A motorised finger closes by walking round a wheel that stands still in the knuckle. Design that wheel. 1,500 a year. Angles are counted from the fingertip direction of the fixed knuckle, toward the back of the hand.

- Axle: 3 mm, on the wheel's centre.
- Worm: hardened steel, single start, pitch 1.571 mm, 7.4 mm outside, flanks at 14.5°, its axis 9.4 mm from the axle. It travels round the wheel between 74° and 164°. One turn must move the finger by 14.4°.
- Motor: 10 mm round, square to the axle; its underside passes 7 mm from the axle.
- The wheel stands in a slot 4.15 mm wide, between lugs of 5.4 mm radius round the axle. In front, the finger's tube passes 6.3 mm from the axle.
- A key, 2.96 mm wide with a round end, holds it from 232°; the end's centre lies 4.6 mm from the axle. On the worm's side a 1.4 mm fillet widens the key from 5.7 mm out.
- Torque: 4.5 N m held, rarely; up to 2.1 N m driven.
- Greased. Our hobbing machine cuts straight teeth only.

One turn for 14.4° means 25 teeth, and the worm's pitch gives module 0.5 and a pitch radius of 6.25 mm. The rare load is then 4.5 / 0.00625 = 720 N, a lot for such teeth. I can't make the wheel larger: at mid-width its tips end at 6.8 mm, 0.2 under the motor.

So I take what strength is left. The wheel is 4 mm wide, in hard phosphor bronze, which runs well on steel. A throat of 5.2 mm radius wraps the teeth round the worm, so that they bear across their width. A straight hob can't cut that. The gaps are milled level by level with a slitting cutter and lapped to the worm.

The worm covers only 90°, so I cut 11 gaps and leave the front plain at 5.3 mm radius. A 3 mm notch for the key leaves 1.6 mm of bronze before the bore. The notch's outer corner on the toothed side has a 0.4 mm chamfer. Left sharp, it would overlap the key's fillet by 0.07 mm, and the key wouldn't go home; the chamfer leaves 0.02 mm between them.

I estimate 400 to 470 MPa at the tooth roots against a yield of 550; that needs a test. The flanks are worse off: with two teeth bearing, the 720 N press them to about 1,200 MPa, and about 880 starts to dent them. So the rare load will mark the teeth, and the test must also show that the worm still runs freely afterwards.

The model, in FreeCAD:

```python
"""Worm wheel. Lies flat, with the axle along z: x is the knuckle's fingertip direction, and y points to the back of the hand. It is throated, and each tooth wraps the worm over its whole width."""

import math
import FreeCAD as App
import Part
from FreeCAD import Vector

MODULE = 0.5
BACKLASH = 0.05
WHEEL_TEETH, WHEEL_WIDTH, WHEEL_GAPS = 25, 4, range(3, 14)  # the sector's tooth gaps, counted from x
WHEEL_TIP_R, WHEEL_R, THROAT_R, GAP_FLOOR, ROOT_PLAY = 6.8, 7.2, 5.2, 0.44, 0.1  # the teeth's tips in the throat and at the faces: they pass 0.2 under the motor
NOTCH_R = 4.6
NOTCH_ANGLE = 232
NOTCH_WIDTH = 3
NOTCH_CHAMFER = 0.4  # on the outer corner toward the teeth: it clears the key's fillet
WORM_D = 7.4
WORM_LAND = 0.35
WORM_ANGLE = 14.5
WORM_X = -9.4
WHEEL_PITCH_R = WHEEL_TEETH * MODULE / 2
AXLE_D = 3
LUG_R = 5.4
Z = Vector(0, 0, 1)


def polar(radius, angle, z=0):
    return Vector(radius * math.cos(math.radians(angle)), radius * math.sin(math.radians(angle)), z)


def tongue(width, length):
    """The wheel's notch for the key."""
    start, end, half = NOTCH_R, NOTCH_R + length, width / 2
    tip = Part.Arc(Vector(start, half, 0), Vector(start - half, 0, 0), Vector(start, -half, 0)).toShape()
    sides = Part.makePolygon([Vector(start, -half, 0), Vector(end, -half, 0), Vector(end, half, 0), Vector(start, half, 0)])
    outline = Part.Face(Part.Wire([tip, *sides.Edges]))
    return outline.extrude(Z * WHEEL_WIDTH).rotated(Vector(), Z, NOTCH_ANGLE)


def wheel_blank():
    """The blank: the sector for the teeth, a plain front and the notch."""
    front_r, first, last = LUG_R - 0.1, *(WHEEL_GAPS[k] * 360 / WHEEL_TEETH for k in (0, -1))
    teeth = Part.makeCircle(WHEEL_R, Vector(), Z, first, last)
    front = Part.makeCircle(front_r, Vector(), Z, NOTCH_ANGLE, 365)
    back = Part.makePolygon([polar(WHEEL_R, last), polar(WHEEL_TIP_R - 0.2, NOTCH_ANGLE), polar(front_r, NOTCH_ANGLE)])
    side = Part.makeLine(polar(front_r, 365), polar(WHEEL_R, first))
    outline = Part.Face(Part.Wire([teeth, *back.Edges, front, side]))
    blank = outline.extrude(Z * WHEEL_WIDTH).cut(tongue(NOTCH_WIDTH, 4))
    # The corner toward the teeth lies furthest out along the notch
    corner = max(blank.Edges, key=lambda e: e.CenterOfMass.dot(polar(1, NOTCH_ANGLE)))
    return blank.makeChamfer(NOTCH_CHAMFER, [corner]).translated(Z * (-WHEEL_WIDTH / 2))


def thread_half(r):
    """Half the thickness of the worm's thread at a radius."""
    return WORM_LAND / 2 + (WORM_D / 2 - r) * math.tan(math.radians(WORM_ANGLE))


def spline(points):
    curve = Part.BSplineCurve()
    curve.interpolate(Points=points, Parameters=[float(k) for k in range(len(points))])
    return curve.toShape()


def wheel_gap(z):
    """The section at z of a tooth gap about +x: what the worm's thread sweeps as the wheel rolls past it, with backlash and a floor below its tip."""
    reach = lambda r: -WORM_X - math.sqrt(r * r - z * z)  # from the wheel's axis to the worm's radius r
    twist = lambda r: MODULE / 2 * math.asin(z / r)
    floor, tip = reach(WORM_D / 2 + ROOT_PLAY), WHEEL_TIP_R + THROAT_R - math.sqrt(THROAT_R ** 2 - z * z)
    flank = [WORM_D / 2 - k * (WORM_D / 2 - abs(z)) / 100 for k in range(100)]

    def edge(radius, way):
        roll = lambda x: abs(math.acos(x / radius) - math.sqrt(radius ** 2 - x * x) / WHEEL_PITCH_R)
        swept = [(thread_half(r) + BACKLASH / 2 + way * twist(r)) / WHEEL_PITCH_R + roll(reach(r)) for r in flank if reach(r) <= radius]
        return polar(radius, way * math.degrees(max([GAP_FLOOR / 2 / radius + way * twist(WORM_D / 2) / WHEEL_PITCH_R, *swept])), z)

    radii = [floor + (tip - floor) * k / 6 for k in range(8)]
    left, right = ([edge(radius, way) for radius in radii] for way in (1, -1))
    return Part.Wire([Part.makeLine(right[0], left[0]), spline(left), Part.makeLine(left[-1], right[-1]), spline(right[::-1])])


# The gaps are milled with a slitting cutter and lapped in with the worm, where a hob of the worm's form would generate them
gap = Part.makeLoft([wheel_gap(WHEEL_WIDTH * k / 5.5) for k in range(-3, 4)], True, False, False, 8)
wheel = wheel_blank()
wheel = wheel.cut(Part.makeTorus(WHEEL_TIP_R - 0.005 + THROAT_R, THROAT_R))
for k in WHEEL_GAPS:
    wheel = wheel.cut(gap.rotated(Vector(), Z, k * 360 / WHEEL_TEETH))
wheel = wheel.cut(Part.makeCylinder(AXLE_D / 2 + 0.01, 2 * WHEEL_WIDTH, Vector(0, 0, -WHEEL_WIDTH)))

result = wheel
Part.show(result)
```
